A fixed cross shaft in a breaker's mechanism carries a rubber buffer and, beside it, a steel catch that swings by about 13°. Something must keep the catch in line with its tooth.

- Shaft: 11.94 mm diameter.
- Buffer: its end face is the datum, 0 mm. It is 28 mm in diameter and grips the shaft.
- Catch: its near face lies at 7 mm, and its hub has a radius of 11.5 mm. It must swing freely, with about 0.2 mm of side play.
- Side force: only that of a light torsion spring.
- Greased, indoors.
- One a breaker, 4,000 a year.

All that is needed is a stop between rubber and catch, so this is a plain sleeve, 6.8 mm long. That leaves the 0.2 mm of play at the catch.

The bore is 13 mm, a loose fit on the 11.94 mm shaft. Nothing runs on it, and a loose sleeve slips on without reaming. The outside is 16 mm: it bears on the catch's hub well inside the 11.5 mm radius, and a wall of 1.5 mm is ample for a light side force.

Drawn S235 tube already has both diameters. The lathe only parts it off and faces it to length, the one size that matters. Zinc plating protects it.

CAD program (build123d, mm):

```python
"""Catch spacer."""

from build123d import *

PLAY = 0.2  # between plates that turn side by side
CORE_T = 8
BUFFER_L = 24
PROP_X = (27.3, 31.3)
HOOK_X = PROP_X[0] - 0.3 - CORE_T
HOOK_SPACER = (13, 16)
STANDING = (Align.CENTER, Align.CENTER, Align.MIN)


def make_tube(bore, outside, length):
    """A washer, sleeve or bush, or a coil spring at its fitted length."""
    with BuildPart() as tube:
        Cylinder(outside / 2, length, align=STANDING)
        Hole(bore / 2)
    return tube.part


result = make_tube(*HOOK_SPACER, HOOK_X - BUFFER_L / 2 - PLAY)
```
